For the upper rotor of a toy helicopter, built 100,000 times a year, we need the lower half of a clamp that carries two folding blades and rocks 14° each way about the blade span, to change their pitch. It surrounds a 3.8 mm rotor head with 2.6 mm shoulders 10.6 mm apart and 1.4 mm trunnions out to x = ±7, all centred on the blade plane z = 0; the upper half meets it at z = -0.8, has open-bottomed trunnion slots, and is held by 5 mm long, 1.4 mm tapping screws at x = ±9.4 and ±16.4 through a plate from z = 0.8 to 2.0. Blade roots, 1.4 mm thick with 3.0 mm holes, swing at x = ±16.4 and pull outward with 5 N each, and the rotor lifts 0.32 N.

Lift has to pass from the blades up into the trunnions, and the slots above are open below. So the flat top of this plate, at z = -0.8, closes them and becomes the lower bearing face, 0.1 mm under the trunnions. That calls for a low-friction plastic: moulded acetal.

The plate is 1.2 mm thick, with a window of 10.8 x 7 mm for the head. Lengthwise the window leaves 0.1 mm at each shoulder, which centres the rotor. Across, rocking by 14° needs (1.9 + 2 sin 14°) / cos 14° = 2.5 mm from the centre at the plate's underside, and there are 3.5 mm.

Studs of 2.8 mm stand at all four screws and rise to z = 0.8. The outer pair are the blade pivots, with 0.2 mm of play; the inner pair locate the upper half. They set the blade gap at 1.6 mm however hard the screws are driven, and their 1.3 mm extensions below give 3.8 mm of thread.

The model, in OpenSCAD:

```openscad
// Upper holder.

$fn = 96;

PILOT_D = 1.1;
PIVOT_X = 16.4;
CLAMP_X = 9.4;
ARM_W = 5.8;
BODY_W = 12;
BODY_X = 6.5;
SHOULDER_X = 9.8;
JAW = 0.8;
PLATE_T = 1.2;
STUD_D = 2.8;
STUD_UNDER = 1.3;
WINDOW_L = 10.8;
WINDOW_W = 7;
WINDOW_R = 1;
PIVOTS = [PIVOT_X, -PIVOT_X];
CLAMPS = [CLAMP_X, -CLAMP_X];
CAP_TOP = JAW + PLATE_T;
OUTLINE_R = 1.5;
EDGE_CHAMFER = 0.25;
SLOPE = atan2((BODY_W - ARM_W) / 2, SHOULDER_X - BODY_X);
SETBACK = OUTLINE_R * tan(SLOPE / 2);
eps = 0.1;

// A disc as thick as the plate, chamfered around its bottom face.
module disc(r) {
    rotate_extrude()
        polygon([
            [0, 0],
            [r - EDGE_CHAMFER, 0],
            [r, EDGE_CHAMFER],
            [r, PLATE_T],
            [0, PLATE_T]
        ]);
}

module arms() {
    hull()
        for (x = PIVOTS)
            translate([x, 0, 0])
                disc(ARM_W / 2);
}

// The sloping sides run on into the arms, where they meet.
module body() {
    corner_x = BODY_X - SETBACK;
    corner_y = BODY_W / 2 - OUTLINE_R;
    tip_x = SHOULDER_X + ARM_W / 2 / tan(SLOPE) - OUTLINE_R / sin(SLOPE);

    hull()
        for (side = [-1, 1]) {
            translate([side * tip_x, 0, 0])
                disc(OUTLINE_R);
            for (y = [-corner_y, corner_y])
                translate([side * corner_x, y, 0])
                    disc(OUTLINE_R);
        }
}

// The inner fillet between an arm and a sloping side of the body.
module shoulder_fillet() {
    reach = OUTLINE_R + 2 * EDGE_CHAMFER;

    translate([SHOULDER_X + SETBACK, ARM_W / 2 + OUTLINE_R, 0])
        difference() {
            linear_extrude(height = PLATE_T)
                polygon([
                    [0, 0],
                    [-reach * sin(SLOPE), -reach * cos(SLOPE)],
                    [-reach * tan(SLOPE / 2), -reach],
                    [0, -reach]
                ]);
            rotate([0, 0, 180 / $fn])
                rotate_extrude()
                    polygon([
                        [0, -eps],
                        [OUTLINE_R + EDGE_CHAMFER + eps, -eps],
                        [OUTLINE_R, EDGE_CHAMFER],
                        [OUTLINE_R, PLATE_T + eps],
                        [0, PLATE_T + eps]
                    ]);
        }
}

module plate() {
    translate([0, 0, -CAP_TOP]) {
        arms();
        body();
        for (i = [0, 1], j = [0, 1])
            mirror([i, 0, 0])
                mirror([0, j, 0])
                    shoulder_fillet();
    }
}

// The plate under the blades, with a stud for each pivot and each clamp screw.
module holder_base() {
    stud_h = JAW + CAP_TOP + STUD_UNDER;

    difference() {
        union() {
            plate();
            for (x = concat(PIVOTS, CLAMPS))
                translate([x, 0, JAW - stud_h])
                    cylinder(d = STUD_D, h = stud_h);
        }
        for (x = concat(PIVOTS, CLAMPS))
            translate([x, 0, JAW - stud_h - eps])
                cylinder(d = PILOT_D, h = stud_h + 2 * eps);
    }
}

module holder_window() {
    linear_extrude(height = 4 * CAP_TOP, center = true)
        offset(r = WINDOW_R)
            square([WINDOW_L - 2 * WINDOW_R, WINDOW_W - 2 * WINDOW_R], center = true);
}

module upper_holder() {
    difference() {
        holder_base();
        holder_window();
    }
}

upper_holder();
```
